We need a cross-member to tie the corner posts of an indoor switchgear cabinet, at front and rear, floor and roof. One part must suit all four places: 600 a year.

Measure from the cabinet's middle, its front or rear face, and its underside or top.

- Posts: their 3 mm lips end 520 mm either side of the middle, with their outer faces 25 mm in. Doors and covers close against that plane.
- Latch, lower front only: the left door's M6 screw arrives 15 mm right of the middle, 37 mm up. It is used at every opening.
- Roof, top pair only: M6 screws from above, 400 mm either side of the middle and 47 mm in.

The cabinet, up to 1200 kg, is lifted on 45° slings by four eyes, 510 mm to each side and 715 mm before and behind its centre.

One folded channel in 3 mm S235 does all four jobs. It is 1040 mm long, to butt against the posts' lips for welding. Its 102 mm web faces outward, flush with the lips, so doors and covers meet one flat plane. Both 38 mm flanges turn inward, out of their way.

Lifting hardly loads it. Each eye carries 1200 × 9.81 / 4 = 2.9 kN, and a 45° sling adds as much sideways. Across the cabinet that is 2.9 × 510 / 878 = 1.7 kN, or under 4 MPa on about 480 mm² at the latch hole.

The roof's M6 threads are cut straight into one flange, 22 mm behind the web's face, where 3 mm gives three turns. The latch is worked far more often, so its 8.7 mm hole takes a pressed-in nut. Two 4 mm pilot holes flank it. Holes that a place does not need stay idle, which costs less than a second part.

The model, in build123d:

```python
"""Sill, drawn as it lies at the lower front: x from the cabinet's middle, z up from its underside, y back from the web's face, which is 25 behind the cabinet's.
At the roof it is turned over, which brings the flange with the roof's threads to the top."""

import math
from build123d import *

WIDTH = 1168
FRAME_T = 3
SKIN_T = 2
FRAME_X = WIDTH / 2 - SKIN_T
POST_W = 62
OPENING_X = FRAME_X - POST_W
SILL_H, SILL_D = 102, 38
ROOF_SILL_X = (-400, 400)
ROOF_SILL_Y = 22
LATCH_X = 15
LATCH_Z = (37, 1692)
SILL_PILOT, SILL_PILOT_X = 4, 21
CLINCH_D = 8.7
CUT = Mode.SUBTRACT


def both(*values):
    return [side * v for v in values for side in (-1, 1)]


def facing_up(edges):
    face = Face(Wire(edges))
    return face if face.normal_at().Z > 0 else -face


def outline(*corners):
    """A polygon; a corner (a, b, r) is rounded."""
    spots, bends = [Vector(*c[:2]) for c in corners], []
    for k, (corner, here) in enumerate(zip(corners, spots)):
        r = corner[2] if len(corner) > 2 else 0
        back, ahead = (spots[k - 1] - here).normalized(), (spots[(k + 1) % len(spots)] - here).normalized()
        half = math.radians(back.get_angle(ahead)) / 2
        reach = r / math.tan(half)
        bends.append((here + back * reach, here + (back + ahead).normalized() * (r / math.sin(half) - r), here + ahead * reach) if r else (here,))
    edges = []
    for last, bend in zip(bends[-1:] + bends, bends):
        if (bend[0] - last[-1]).length > 1e-6:
            edges.append(Edge.make_line(last[-1], bend[0]))
        if len(bend) == 3:
            edges.append(Edge.make_three_point_arc(*bend))
    return facing_up(edges)


def circles(d, centres=((0, 0),)):
    return [Face(Wire.make_circle(d / 2, Plane((a, b, 0)))) for a, b in centres]


def folded(t, *path, r=None):
    """The section of a folded sheet, which lies to the left of the path; the inside radius is r, or t."""
    r, spots = r or t, [Vector(*p) for p in path]
    lefts = [Vector(0, 0, 1).cross(b - a).normalized() for a, b in zip(spots, spots[1:])]
    near, far = [], []
    for here, before, after in zip(spots, lefts[:1] + lefts, lefts + lefts[-1:]):
        there, turn = here + (before + after) * (t / (1 + before.dot(after))), before.cross(after).Z
        radii = (0, 0) if abs(turn) < 1e-6 else (r + t, r) if turn > 0 else (r, r + t)
        near.append((here.X, here.Y, radii[0]))
        far.append((there.X, there.Y, radii[1]))
    return outline(*near, *far[::-1])


def pad(axis, start, end, *faces, mode=Mode.ADD):
    """Extrudes a sketch along an axis; its coordinates are (y, z) for X, (x, z) for Y and (x, y) for Z."""
    plane, way = {"X": (Plane.YZ.offset(start), (1, 0, 0)), "Y": (Plane.XZ.offset(-start), (0, 1, 0)), "Z": (Plane.XY.offset(start), (0, 0, 1))}[axis]
    extrude([plane.location * f for f in faces], amount=end - start, dir=way, mode=mode)


def pocket(axis, start, end, *faces):
    pad(axis, start, end, *faces, mode=CUT)


def holes(axis, start, end, d, centres=((0, 0),)):
    pocket(axis, start, end, *circles(d, centres))


with BuildPart() as part:
    pad("X", -OPENING_X, OPENING_X, folded(FRAME_T, (SILL_D, SILL_H), (0, SILL_H), (0, 0), (SILL_D, 0)))
    holes("Y", 0, FRAME_T, CLINCH_D, [(LATCH_X, LATCH_Z[0])])
    holes("Y", 0, FRAME_T, SILL_PILOT, [(LATCH_X + x, LATCH_Z[0]) for x in both(SILL_PILOT_X)])
    holes("Z", 0, FRAME_T, 6, [(x, ROOF_SILL_Y) for x in ROOF_SILL_X])

result = part.part
```
